The lower edge of a robot's plastic body cover needs holding to the chassis plate at six places, 360 pieces a year.

Datum is the line where the cover's inside face, carried down, meets the plate's top. From there the face rises and leans inward by 1.5 degrees; the cover itself begins 31 mm above the plate. Its screw, an M3, comes in from outside, square to the wall and 53 mm above the plate. The plate has two M4 threads in line, 30 and 44 mm inboard of the datum. At four of the places the plate is cut out for a wheel, and the opening begins 10 mm to one side of the screws.

Allow for a shoe that pushes inward at the cover's screw with 50 N. The cover comes off for service, so the thread will be used again and again. Indoor use, with some damp from mopping.

An angle does this job: a foot on the plate and a flange behind the cover. I bend it from 3.04 mm 5052 sheet, which takes a tight bend and needs no paint against damp.

The flange leans inward by the cover's own 1.5 degrees, so the wall lies flat on it and the screw doesn't pull it out of shape. The width is 20 mm, which brings the foot's edge about level with the wheel opening. A 50 N push at 53 mm makes 2.65 N m, on 23.9 mm³ at the foot's nearer hole, or 111 MPa, well below the sheet's yield.

The M3 thread is cut straight into the flange, where 3 mm gives six turns. It is tapped after bending, so there is no loose nut to lose behind the cover. The flange ends 10 mm above the thread. Two 4.5 mm holes in the foot keep it from turning.

The model, in build123d:

```python
"""Cover bracket. It leans with the cover's wall."""

import math
from build123d import *

SHEET = 3.04
PLATE = 4.76
WALL = 3
DRAFT = 1.5  # degrees that the cover's wall leans inward as it rises
TAPER = math.tan(math.radians(DRAFT))
CLEAR = {2.5: 2.9, 3: 3.4, 4: 4.5, 5: 5.5, 6: 6.6, 10: 11}
CHASSIS_Z = 20
FLOOR = CHASSIS_Z + PLATE
SILL_SCREW_Z = 78
SILL_FEET = ((-30, 0), (-44, 0))
ADD = Mode.ADD
CUT = Mode.SUBTRACT
AXES = {"x": Vector(1, 0, 0), "y": Vector(0, 1, 0), "z": Vector(0, 0, 1)}


def across(axis, at):
    return {"x": Plane.YZ.offset(at), "y": Plane.XZ.offset(-at), "z": Plane.XY.offset(at)}[axis]


def outline(corners, plane=Plane.XY, grow=0):
    """A sketch through corners; a third number rounds that corner."""
    with BuildSketch(plane) as s:
        Polygon(*[c[:2] for c in corners], align=None)
        for c in corners:
            if len(c) > 2 and c[2]:
                fillet(s.vertices().sort_by_distance((*c[:2], 0))[0], c[2])
        if grow:
            offset(amount=grow, kind=Kind.INTERSECTION)
    return s.sketch


def prism(axis, corners, a, b, mode=ADD, grow=0):
    extrude(outline(corners, across(axis, a), grow), amount=abs(b - a), dir=AXES[axis] * math.copysign(1, b - a), mode=mode)


def rods(axis, spots, d, a, b, mode=ADD):
    with BuildSketch(across(axis, a)) as s:
        with Locations(*spots):
            Circle(d / 2)
    extrude(s.sketch, amount=abs(b - a), dir=AXES[axis] * math.copysign(1, b - a), mode=mode)


def holes(axis, spots, d, a, b):
    rods(axis, spots, d, a, b, CUT)


def folded(axis, line, t, a, b, inside=None):
    """Sheet of thickness t to the left of line, bent at each corner; the inside radius is t unless it is given."""
    points, near, far, r = [Vector(*p) for p in line], [], [], inside or t
    ways = [(q - p).normalized() for p, q in zip(points, points[1:])]
    for k, p in enumerate(points):
        u, v = ways[max(k - 1, 0)], ways[min(k, len(ways) - 1)]
        turn, q = u.cross(v).Z, p + Vector(-u.Y - v.Y, u.X + v.X) * (t / (1 + u.dot(v)))
        radii = (0, 0) if abs(turn) < 1e-6 else (r + t, r) if turn > 0 else (r, r + t)
        near.append((p.X, p.Y, radii[0]))
        far.append((q.X, q.Y, radii[1]))
    prism(axis, near + far[::-1], a, b)


def facing(point, way, x=None):
    return Location(Plane(point, x_dir=x, z_dir=way))


def sill_screw(out=WALL):
    """The cover's screw on its bracket; z points out."""
    rise = SILL_SCREW_Z - FLOOR
    return facing((-rise * TAPER, 0, rise), (1, 0, TAPER), (0, 1, 0)) * Pos(0, 0, out)


def wall_holes(places, d, depth=2 * WALL + 4):
    """Square to a wall, half of the depth to each side of the places."""
    with Locations(*places):
        Cylinder(d / 2, depth, rotation=(0, 0, 90), mode=CUT)


top = SILL_SCREW_Z - FLOOR + 10
with BuildPart() as p:
    folded("y", [(SILL_FEET[1][0] - 8, 0), (0, 0), (-top * TAPER, top)], SHEET, -10, 10)
    holes("z", SILL_FEET, CLEAR[4], 0, SHEET)
    wall_holes([sill_screw(0)], 3)

result = p.part
```
